Bare joints on the underside of a battery's circuit board sit close above two cells and the copper strip that links them. Add a layer of insulation there, along the crest of the cells.

Use the middle of the gap between the cells as x 0 and the cells' crest as y 0, positive to the rear, in mm. The board's underside is 2.7 above the crest and 2.1 above the strip. A foam pad ends at x -15 and another copper strip, with its tape, begins at x 34.3. Behind, a soldered slot starts at y 4.85 and sensor holes at y 5.1. The board's front edge is at y -9.2, stepping back to y -4.2 from x 29; a slight overhang there is harmless. A small foam pad will be stuck to the lower face.

Temperature: 35 °C air plus the warmth of the cells. It must be flame-retardant, V0. One per pack, 300,000 packs a year.

A film is enough here, because it has to insulate and carries no load. I choose V0 polycarbonate, 0.25 mm thick, with adhesive on one side. It is stiff enough to lie flat and takes little of the 2.1 mm above the link.

It is die-cut as a 46 x 9 mm rectangle and stuck to the board from x -14 to 32. That leaves 1 mm to the foam pad and 2.3 mm to the next copper strip. The width covers 4.5 mm each side of the crest, where the cells come nearest, and stops 0.35 mm short of the soldered slot.

Over the last 3 mm the film overhangs the board's stepped edge by 0.3 mm. I accept that to keep a plain rectangle. The corners have a 0.5 mm radius, so they are less likely to lift, and the smooth lower face takes the small pad's adhesive.

The model, in OpenSCAD:

```openscad
// Barrier. The origin is the middle of its lower face, at the brief's x 9, y 0; the upper face sticks to the board.

$fn = 96;

barrier = [46, 9, 0.25];
cut_r = 0.5; // corners of die-cut pieces

module die_cut(length, width, thickness) {
    linear_extrude(height = thickness)
        offset(r = cut_r)
            square([length - 2 * cut_r, width - 2 * cut_r], center = true);
}

die_cut(barrier[0], barrier[1], barrier[2]);
```
